This is the upper, white trim plate on each flank of a robot car that pupils build from a kit. It should suggest speed and still be useful as a building plate.

Measured in mm, x forward from mid-car and y up from the top row of screws:
- Two steel angles hold it from behind, with M3 screws at x = -40 and x = 10, each at y = 0 and y = -10.
- A second trim plate hangs behind it on two M3 screws at x = -10 and x = 0, y = -20.
- The steered wheels sweep past beyond 60 mm either way from mid-car.
- Other kit parts bolt on with M3 screws at a 10 mm pitch.
- It carries the other trim plate, a few grams, and a quarter of the car's weight at each angle, 3 N, when someone lifts the car by its sides.
- Used indoors; the same plate must serve both flanks. 20,000 a year.

All the fixing points fall on a 10 mm grid, so I fill the plate with it: rows of six, seven and eight holes from the top down. The longer lower rows push the nose forward, and four more holes climb the nose at 45°. That gives the raked outline and 25 useful holes.

The edge follows the outer holes at 4 mm from their centres, which leaves 2.3 mm of material outside each 3.4 mm hole. The plate runs from x = -44 to x = 44, well clear of the wheels.

It is 1.6 mm glass-epoxy laminate, drilled, masked white and routed at a board house. The mask is the colour, so no painting follows, and the slanted outline needs no die. Both faces are flat and alike, so one plate serves left and right.

The part in OpenSCAD (millimetres):

```openscad
// Flame plate. The upper ornament; y = 0 is its top row of holes.

$fn = 96;

PITCH = 10;
HOLE = 3.4;
PLATE = 1.6;
FLAME_MARGIN = 4;
FLAME_NOSE = [40, -20];  // the last hole of the bottom row; four holes rise from it at 45 degrees
ORNAMENT_X = [-40, 10];
eps = 0.01;

function polar(radius, degrees) = radius * [cos(degrees), sin(degrees)];

nose_x = FLAME_NOSE[0];
low = FLAME_NOSE[1];
tail = ORNAMENT_X[0];
m = FLAME_MARGIN;
slant = [for (k = [0:3]) FLAME_NOSE + polar(k * PITCH, 135)];
counts = [6, 7, 8];
rows = [for (j = [0:2], i = [0:counts[j] - 1]) [tail + i * PITCH, -j * PITCH]];

module outline() {
    // rounds the inner corner where the slanted row rises above the top edge
    offset(r = -1) offset(delta = 1) union() {
        offset(r = m)
            polygon([[tail, 0], [tail, low], slant[0], [nose_x + low, 0]]);
        hull()
            for (p = [slant[1], slant[3]])
                translate(p) circle(r = m);
    }
}

difference() {
    linear_extrude(height = PLATE) outline();
    for (p = concat(rows, slant))
        translate([p[0], p[1], -eps])
            cylinder(h = PLATE + 2 * eps, d = HOLE);
}
```
